Between a servo's second and last reductions sits a wheel that is driven by a 12-tooth pinion of hardened steel (module 0.5, 20°, shift +0.4) on an axis 14 mm away. It passes up to 1.2 N m to a pinion on its own axis, through that pinion's stub end: 13 teeth of module 0.6, shift +0.4, turned down to 8.23 mm and 3.2 mm long, with a shoulder behind. The output shaft, 9.2 mm thick, stands 16.2 mm away, and screw pillars of 2.15 mm radius stand 14.0 mm away. It runs in grease, and 30,000 are wanted each year.

With 14 mm between axes, a 12-tooth driver leaves 44 teeth, shifted by -0.4 to match. The tips then measure 22.6 mm and pass the output shaft with 0.3 mm to spare, so the wheel can't grow.

The load is 1.2 / 0.011 = 109 N. On a 3 mm face that is about 210 MPa at the tooth root, too much for brass in lasting use. I take 42CrMo4 and harden it to 48 HRC, softer than the pinion, which sees each of its teeth nearly four times as often.

The wheel is a flat disc, turned, broached and hobbed, with no hub: the pinion's shoulder squares it. Its hole has thirteen gaps that copy the stub's flanks, from 7.2 to 8.2 mm, so the torque passes from tooth to tooth, and the 0.03 mm of press at the tips only keeps the joint together. The floors of the gaps are arcs of 8.2 mm diameter. If they ran straight from corner to corner, the press would grow to 0.085 mm at the middle of each tip, too much for a hard wheel with sharp corners in its hole.

The part in FreeCAD (millimetres):

```python
"""Third wheel."""

import math

import FreeCAD as App
import Part
from FreeCAD import Vector


class Gear:
    def __init__(self, module, teeth, shift, face, backlash=0.04, pressure_angle=20):
        self.module = module
        self.teeth = teeth
        self.shift = shift
        self.face = face
        self.backlash = backlash  # each gear's share
        self.pressure_angle = pressure_angle


THIRD_WHEEL = Gear(0.5, 44, -0.4, 3)
THIRD_PINION = Gear(0.6, 13, 0.4, 6.3)


class Stub:
    def __init__(self, d, length, pilot):
        self.d = d
        self.length = length
        self.pilot = pilot


THIRD_STUB = Stub(8.2, 3.2, 7.2)


def tip_d(gear):
    return gear.module * (gear.teeth + 2 + 2 * gear.shift)


def root_d(gear):
    return tip_d(gear) - 4.5 * gear.module


def flank(gear, d, tooth, side):
    """The point at diameter d on one involute flank; tooth 0 points along +x."""
    alpha, pitch_d = math.radians(gear.pressure_angle), gear.module * gear.teeth
    thickness = gear.module * (math.radians(90) + 2 * gear.shift * math.tan(alpha)) - gear.backlash
    roll = math.acos(min(pitch_d * math.cos(alpha) / d, 1))
    angle = math.radians(360 * tooth / gear.teeth) + side * (
        thickness / pitch_d + math.tan(alpha) - alpha - math.tan(roll) + roll
    )
    return Vector(d / 2 * math.cos(angle), d / 2 * math.sin(angle), 0)


def rim_arc(start, end):
    """The short arc around the origin from start to end."""
    middle = (start + end).normalize() * start.Length
    return Part.Arc(start, middle, end).toShape()


def ring_face(edges, count):
    """The face inside count copies of the edges, set end to end around the origin."""
    return Part.Face(Part.Wire([
        edge.rotated(Vector(0, 0, 0), Vector(0, 0, 1), 360 * k / count)
        for k in range(count) for edge in edges
    ]))


def teeth(gear):
    root, tip = root_d(gear), tip_d(gear)
    right, left = [
        [flank(gear, d, 0, side) for d in (root, (root + tip) / 2, tip)] for side in (-1, 1)
    ]
    tooth = [
        Part.Arc(*right).toShape(),
        rim_arc(right[-1], left[-1]),
        Part.Arc(*left[::-1]).toShape(),
        rim_arc(left[0], flank(gear, root, 1, -1)),
    ]
    return ring_face(tooth, gear.teeth)


def serration(pinion, stub):
    """Corners of the broached hole that takes a pinion's stub teeth."""
    steps = (stub.pilot, (stub.pilot + stub.d) / 2, stub.d)
    return [flank(pinion, d, k, side) for k in range(pinion.teeth) for side in (-1, 1) for d in steps[::-side]]


def serrated_hole(pinion, stub):
    """The floors of its gaps are arcs, so that the press is even along the stub's tips."""
    corners = serration(pinion, stub)
    gap = Part.makePolygon(corners[:3]).Edges
    gap.append(rim_arc(corners[2], corners[3]))
    gap += Part.makePolygon(corners[3:7]).Edges
    return ring_face(gap, pinion.teeth)


gear = THIRD_WHEEL
pinion = THIRD_PINION
stub = THIRD_STUB

wheel = teeth(gear).extrude(Vector(0, 0, gear.face))
wheel = wheel.cut(serrated_hole(pinion, stub).extrude(Vector(0, 0, gear.face)))

result = wheel
Part.show(result)
```
